This part turns an air muscle's pull into knee torque in a leg exoskeleton. Datum: the knee axis, with the rope's plane at z = 0 and the shank at 0 degrees.

- A 3 mm rope pulls with 1,550 N, tangent to a circle of 33 mm radius. It meets the part at 90 degrees with the knee straight and at 210 degrees when fully bent.
- The rope's swaged end is 6 mm thick and 21 mm long. It comes ready on the rope, and must stay in when the rope is slack.
- The part drives a flat 4 mm aluminium plate, face at z = −3.8: 50 N m, without play.
- Shaft: 12.97 mm, with a 15.5 mm collar from z = −0.8 upward. Its flat, 6.5 mm from the axis and facing 90 degrees, must set a sensor's angle.
- Room: 39 mm radius, 44 round the rope's end. Ten a year.

The rope's point of contact moves through only 120 degrees, so the rim is a sector, from 67 to 216 degrees with the seat of the rope's end, on a hub of 21 mm radius. I turn and groove a full disc of 7075-T6, then mill it to shape and hard anodise it.

At 7.6 mm thick, it has 2.2 mm flanges beside the 3.2 mm groove, and they stand 5 mm above the rope's centre. A recess leaves a 3 mm web, which brings the shaft's collar to its height. A ledge in the recess meets the collar's flat.

The rope's end sits 10 mm deep in a 6.1 mm pocket. The groove opens the pocket outward, so the rope can be laid in. An M2 screw across the groove keeps it there.

Three M3 screws clamp the plate, and two 4 mm dowels 31 mm apart drive it: 50 / 0.031 = 1,613 N each, or 149 MPa on 2.7 mm of hole. Their holes are reamed through both pieces together, which removes play. Holes of 7 mm lighten the web.

The part in build123d (millimetres):

```python
"""Pulley."""

import math
from build123d import *

LEAD_IN = 0.5
PULLEY_BORE = 13
COLLAR_FLAT = 6.5
PITCH_R = 33
ROPE_D = 3  # 7 x 19 steel rope
GROOVE_W = 3.2
PULLEY_R, PULLEY_HUB_R, PULLEY_T = 38, 21, 7.6
RECESS_R, RECESS_DEPTH = 29, 4.6
LEDGE_R, LEDGE_Y = 9.5, COLLAR_FLAT + 0.05  # the flat on the shaft's collar lies against this ledge, which clocks the sensor to the plate
SECTOR_FROM, SECTOR_TO = 82, 216
SECTOR_CORNER_R, SECTOR_ROOT_R = 1, 4
BOLT_R, BOLT_ANGLE = 15.5, 90
DOWEL_ANGLES = (0, 180)
DOWEL_HOLE_D = 3.98
DOWEL_LEAD_IN = 0.3
LIGHTENING_D, LIGHTENING_R, LIGHTENING_FROM, LIGHTENING_PITCH, LIGHTENING_COUNT = 7, 24.5, 83, 22, 6
HUB_HOLE_ANGLES = (250, 290)
NIPPLE_L = 21
POCKET_D, POCKET_L = 6.1, 10  # the nipple bears on the floor of a pocket in the sector's end, which holds it square while the rope is slack
KEEPER_D = 2
KEEPER_R = 35.7
KEEPER_ANGLE = 89
WEB_Z = PULLEY_T / 2 - RECESS_DEPTH
CLEAR = {2.5: 2.9, 3: 3.4, 4: 4.5, 5: 5.5}
SUNK = {3: (6.72, 1.86, 2), 4: (8.96, 2.48, 2.5)}


def polar(radius, angle, centre=(0, 0)):
    return (centre[0] + radius * math.cos(math.radians(angle)), centre[1] + radius * math.sin(math.radians(angle)))


BOLTS_AT = [polar(BOLT_R, BOLT_ANGLE + 120 * k) for k in range(3)]
DOWELS_AT = [polar(BOLT_R, a) for a in DOWEL_ANGLES]
LIGHTENING_AT = [polar(LIGHTENING_R, LIGHTENING_FROM + LIGHTENING_PITCH * k) for k in range(LIGHTENING_COUNT)] + [polar(BOLT_R, a) for a in HUB_HOLE_ANGLES]
KEEPER_AT = polar(KEEPER_R, KEEPER_ANGLE)
NIPPLE_AT = polar(PITCH_R, SECTOR_FROM)
NIPPLE_SEAT = Plane((*NIPPLE_AT, 0), x_dir=(0, 0, 1), z_dir=(*polar(1, SECTOR_FROM - 90), 0))


def sector_outline(hub_r, rim_r, start, end, corner_r, root_r, nose=0):
    """A hub with a sector on it: the shape of the pulley. A nose sets its first edge forward."""
    rim_start, hub_start = (start - math.degrees(math.asin(nose / radius)) for radius in (rim_r, hub_r))
    with BuildSketch() as outline:
        with BuildLine():
            CenterArc((0, 0), rim_r, rim_start, end - rim_start)
            Line(polar(rim_r, end), polar(hub_r, end))
            CenterArc((0, 0), hub_r, end, 360 - end + hub_start)
            Line(polar(hub_r, hub_start), polar(rim_r, rim_start))
        make_face()
        fillet(outline.vertices().sort_by_distance((0, 0, 0))[2:], corner_r)
        fillet(outline.vertices().sort_by_distance((0, 0, 0))[:2], root_r)
    return outline.sketch


def pulley_outline():
    return sector_outline(PULLEY_HUB_R, PULLEY_R, SECTOR_FROM, SECTOR_TO, SECTOR_CORNER_R, SECTOR_ROOT_R, POCKET_L)


def half_section(points, plane=Plane.XZ):
    """A closed (radius, height) profile to revolve."""
    with BuildSketch(plane) as section:
        Polygon(*points, align=None)
    return section.sketch


def posts(places, radius, low, high):
    """Round posts along z, to add or to take away."""
    return [Solid.make_cylinder(radius, high - low, Plane((*place, low))) for place in places]


def bores(places, d, mouth, floor, lead_in=LEAD_IN):
    """Flat-bottomed holes along z from mouth to floor, with a chamfer at the mouth."""
    way = math.copysign(1, floor - mouth)
    section = half_section([(0, mouth), (d / 2 + lead_in, mouth), (d / 2, mouth + way * lead_in), (d / 2, floor), (0, floor)]).face()
    return [Pos(*place) * Solid.revolve(section, 360, Axis.Z) for place in places]


def rope_groove(pitch_r, rim_r):
    """Section of a round-bottomed groove that holds the rope's centre on pitch_r."""
    with BuildSketch(Plane.XZ) as groove:
        with Locations((pitch_r - ROPE_D / 2, 0)):
            SlotOverall(rim_r - pitch_r + 2 * GROOVE_W, GROOVE_W, align=(Align.MIN, Align.CENTER))
    return groove.sketch


top = PULLEY_T / 2
with BuildPart() as pulley:
    extrude(pulley_outline(), top, both=True)
    revolve(rope_groove(PITCH_R, PULLEY_R), Axis.Z, mode=Mode.SUBTRACT)
    with BuildSketch(NIPPLE_SEAT):
        Circle(POCKET_D / 2)
    extrude(amount=NIPPLE_L, mode=Mode.SUBTRACT)
    add(posts([(0, 0)], RECESS_R, WEB_Z, top), mode=Mode.SUBTRACT)
    with BuildSketch(Plane.XY.offset(WEB_Z)):  # ledge for the shaft's flat
        Circle(LEDGE_R)
        with Locations((0, LEDGE_Y)):
            Rectangle(2 * LEDGE_R, LEDGE_R, align=(Align.CENTER, Align.MIN), mode=Mode.INTERSECT)
    extrude(amount=RECESS_DEPTH)
    with Locations(*[(*place, WEB_Z) for place in BOLTS_AT]):
        CounterSinkHole(CLEAR[3] / 2, SUNK[3][0] / 2, counter_sink_angle=90)
    for places, d in (([(0, 0)], PULLEY_BORE), (LIGHTENING_AT, LIGHTENING_D), ([KEEPER_AT], KEEPER_D)):
        add(posts(places, d / 2, -top, top), mode=Mode.SUBTRACT)
    add(bores(DOWELS_AT, DOWEL_HOLE_D, WEB_Z, -top, DOWEL_LEAD_IN), mode=Mode.SUBTRACT)

result = pulley.part
```
